Datum: x outward from the rotor axis, z up from the arm tube's axis, mm.

- Closes the open top of a metal cup at the arm's end, which holds electronics, and houses a radio antenna.
- Cup rim: z 15, from x -31.7 to 35.7, y ±20.2, corner radii 7.7 at the inward end and 15.7 at the outward end.
- Foam seal on the rim: 3.2 wide, 2 thick, to be closed to 1.3.
- Two M2.5 × 10 screws at x -7, y ±15.6, into tapped pads level with the rim.
- Antenna: upright at x 21, from z 26 to 84.4, 5 mm across at its top, for 2.4 and 5.8 GHz. It is glued in first.
- Above z 8, wires keep within 10 mm of the centre line.
- Rain, spray, sun and rotor vibration.
- 40,000 a year.

Radio must pass through, which rules out metal and carbon. I mould lid and antenna fin as one piece in polycarbonate with 1.6 mm walls, so there is no joint between them to leak.

The fin tapers from 24 × 24 mm at its foot to 14 × 19 mm near the top, at z 86. The taper releases the core. A short socket inside the top, 5.15 mm across at its end, centres the antenna.

Two screws must hold a lid 68 mm long against foam. Two ribs at y ±11.3 therefore run along its underside and reach down to z 8, outside the wires. They keep the lid flat between the screws and its ends.

At each screw a boss lands on the metal pad, inside the foam. It stops the lid at the 1.3 mm gap, so tightening can't crush the seal.

Each screw hole is 2.8 mm wide round a 2.5 mm screw and opens inside the foam, so rain that creeps under a bare head would reach the electronics. I therefore have each head bedded in a bead of silicone when the lid is screwed on. It is a neutral alkoxy-cure grade, because acetoxy and oxime grades can crack polycarbonate. Whoever takes the lid off cleans away the old bead and lays a new one.

CAD program (build123d, mm):

```python
"""Front tip cover."""

import math
from build123d import *

def tan(degrees):
    return math.tan(math.radians(degrees))


def pairs(*points):
    """Each point and its twin on the other side of the centre line."""
    return [(x, side * y) for x, y in points for side in (1, -1)]


def both(*left):
    """A symmetric outline from its left half, front to back, as (x, y, corner radius)."""
    return [*left, *((x, -y, r) for x, y, r in reversed(left))]


def rect(x0, x1, y0, y1, r=0):
    return [(x1, y1, r), (x0, y1, r), (x0, y0, r), (x1, y0, r)]


UP = (0, 0, 1)
DOWN = (0, 0, -1)
WALL = 1.6
GASKET_GAP = 1.3
TIP = both((36, 20.5, 16), (-32, 20.5, 8))
TIP_RIM = 15
TIP_TOP = 20.5
TIP_SCREWS = pairs((-7, 15.6))
FIN_X = 21
FIN_TOP = 86


def rounded_corners(points, z, inset):
    """For each corner of an outline drawn in by inset: the corner, its radius, and its arc's start, middle and end."""
    spots, runs = [Vector(p[0], p[1], z) for p in points], []
    for k, spot in enumerate(spots):
        a, b = (spot - spots[k - 1]).normalized(), (spots[(k + 1) % len(spots)] - spot).normalized()
        turn = math.atan2(a.cross(b).Z, a.dot(b))
        inward = Vector(-a.Y - b.Y, a.X + b.X).normalized()
        corner = spot + inward * (inset / math.cos(turn / 2))
        r = max(points[k][2] - inset * math.copysign(1, turn), 0.3) if points[k][2:] and points[k][2] else 0
        lead, sag = r * abs(math.tan(turn / 2)), math.copysign(r / math.cos(turn / 2) - r, turn)
        runs.append((corner, r, corner - a * lead, corner + inward * sag, corner + b * lead))
    return runs


def outline(points, z=0, inset=0, plane=Plane.XY):
    """A face from an anticlockwise list of (x, y) or (x, y, corner radius), drawn in by inset."""
    runs, edges = rounded_corners(points, z, inset), []
    for k, (_, r, start, middle, end) in enumerate(runs):
        edges.append(Edge.make_line(runs[k - 1][-1], start))
        if r:
            edges.append(Edge.make_three_point_arc(start, middle, end))
    return plane * Face(Wire(edges))


def sections(points, *levels, plane=Plane.XY):
    """The outline at each (height, inset), for a drafted loft."""
    return [outline(points, z, inset, plane) for z, inset in levels]


def prism(points, *levels, plane=Plane.XY):
    return Solid.make_loft([face.outer_wire() for face in sections(points, *levels, plane=plane)], ruled=True)


def post(at, along, d, length, draft=0.5):
    """A boss or core pin that starts at its root and is d across at its tip."""
    plane = Plane(at, z_dir=along)
    if not draft:
        return Solid.make_cylinder(d / 2, length, plane)
    return Solid.make_cone(d / 2 + length * tan(draft), d / 2, length, plane)


def cut(shapes):
    add(shapes, mode=Mode.SUBTRACT)


def tip_cap(wall=0):
    return prism(TIP, (TIP_RIM + GASKET_GAP, 0.3 + wall), (TIP_TOP - 1.2 - 0.6 * wall, 0.4 + wall), (TIP_TOP - wall, 1.6 + 0.6 * wall))


def fin_body(wall=0):
    foot, top = rect(FIN_X - 13, FIN_X + 11, -12, 12, 10), rect(FIN_X - 7, FIN_X + 7, -9.5, 9.5, 6.5)
    faces = [outline(foot, TIP_TOP - 2, wall), outline(top, FIN_TOP - 2 - wall / 2, wall), outline(top, FIN_TOP - wall, 1.6 + wall / 2)]
    return Solid.make_loft([face.outer_wire() for face in faces], ruled=True)


def tip_cover_bosses():
    """Screw bosses that land on the seat inside the gasket, and two ribs that keep the lid flat."""
    add([prism(rect(-26, 27, y - 0.7, y + 0.7, 0.5), (TIP_TOP - 1.4, 0), (8, 0.12)) for y in (11.3, -11.3)])
    add([prism(rect(x - 2.4, x + 2.4, *sorted((0.74 * y, 1.04 * y))), (TIP_TOP - 1.4, -0.05), (TIP_RIM, 0)) for x, y in TIP_SCREWS])
    add([post((x, y, TIP_TOP - 1.4), DOWN, 6.6, TIP_TOP - 1.4 - TIP_RIM - GASKET_GAP, 2) for x, y in TIP_SCREWS])
    cut([post((x, y, TIP_RIM), UP, 2.8, 6) for x, y in TIP_SCREWS])  # sealed by silicone under the screws' heads


with BuildPart() as cover:
    add([tip_cap(), fin_body()])
    cut([tip_cap(WALL), fin_body(WALL)])
    add(post((FIN_X, 0, FIN_TOP - 1), DOWN, 7.2, 7))  # socket for the antenna
    cut(post((FIN_X, 0, FIN_TOP - 8), UP, 5.15, 8 - WALL))
    tip_cover_bosses()

result = cover.part
```
